On a palletizer's lifting platform, a drag chain stands upright beside its moving end, then arches over to a column. This part carries that end and steadies the standing run.

- Chain: 110 mm wide, 50 deep, 4.5 kg. Its foot takes two M6 screws 50 apart; call their level zero. The back of the foot lies 30 mm behind the chain's pin line.
- A 12.7 mm bracket plate stands behind, with 6.6 mm through holes for M6 screws, 70 apart at heights 68.3, 135.3 and 202.3, and two more for the foot's screws.
- The standing run is 0.2 to 1.3 m tall, depending on the platform's height. Steady at least its lowest 750 mm.
- The arch always leaves toward the front, at any height.
- Platform speed 0.95 m/s; wet hall.
- 30 a year.

The chain needs support behind and on both sides, but its arch sinks to within 0.2 m of the foot, so the front must stay open. That makes a channel. I cut it from 3 mm 304 sheet, which needs no paint in a wet hall, and fold it twice.

Inside it is 122 mm wide, which gives the 110 mm chain 6 mm on each side. The flanges are 58 mm deep overall and reach as far forward as the chain's front face, which lies 55 mm from the web. The post is 905 mm long and ends 871 mm above the foot's screws, past the 750 asked for.

Eight 6.6 mm holes take the M6 screws: six to the bracket, and two that pass through bracket and post into the chain's foot. The six go in from behind the bracket, with nuts inside the channel. The chain leaves only 5 mm there, so the nuts are thin ones of 3.2 mm, and the screws are 20 mm long, which end 4.3 mm from the web. The folded flanges stiffen the free upper part, so it needs no stay.

The part in FreeCAD (millimetres):

```python
"""Chain post. Z points up, and the foot's screws, level zero in the brief, lie at z = 958.7.
The web's back is on x = 0, the open front faces +X, and y = 0 is the chain's middle."""

import math
import FreeCAD as App
import Part
from FreeCAD import Vector


def grid(first, second):
    return [(u, v) for u in first for v in second]


def both(half, middle=0):
    return (middle - half, middle + half)


def row(count, pitch, middle=0):
    return [middle + (k - (count - 1) / 2) * pitch for k in range(count)]


T2 = 1.9
T3 = 3.04
T5 = 4.76
T6 = 6.35
BEND_RADIUS = {T2: 2, T3: 4, T5: 6, T6: 12}
CLEAR = {3: 3.4, 4: 4.5, 5: 5.5, 6: 6.6, 8: 9, 10: 11, 12: 13.5, 16: 17.5, 20: 22}
EAST = Vector(1, 0, 0)
CHAIN_W = 110
CHAIN_R = 215
CHAIN_ARCH = (-510, 2070)
CHAIN_PITCH = 2 * CHAIN_R * math.sin(math.radians(9))
CHAIN_MOVING_Z = CHAIN_ARCH[1] - 16 * CHAIN_PITCH
POST_Z = (925, 1830)
POST_SCREWS, CHAIN_SCREWS = grid(both(35), row(3, 67, 1094)), grid(both(25), [CHAIN_MOVING_Z - 35])


def rounded_block(x, half, span, radius):
    """Block from x to the open front at x = 58 or beyond, its two upright edges at x rounded."""
    block = Part.makeBox(58, 2 * half, span[1] - span[0], Vector(x, -half, span[0]))
    upright = [e for e in block.Edges
               if abs(e.CenterOfMass.x - x) < 0.01 and abs(e.CenterOfMass.y) > 1]
    return block.makeFillet(radius, upright)


half = CHAIN_W / 2 + 9
outer = rounded_block(0, half, POST_Z, BEND_RADIUS[T3] + T3)
inner = rounded_block(T3, half - T3, (POST_Z[0] - 1, POST_Z[1] + 1), BEND_RADIUS[T3])
post = outer.cut(inner)

holes = [Part.makeCylinder(CLEAR[6] / 2, T3 + 2, Vector(-1, y, z), EAST)
         for y, z in POST_SCREWS + CHAIN_SCREWS]
post = post.cut(Part.makeCompound(holes))

result = post
Part.show(result)
```
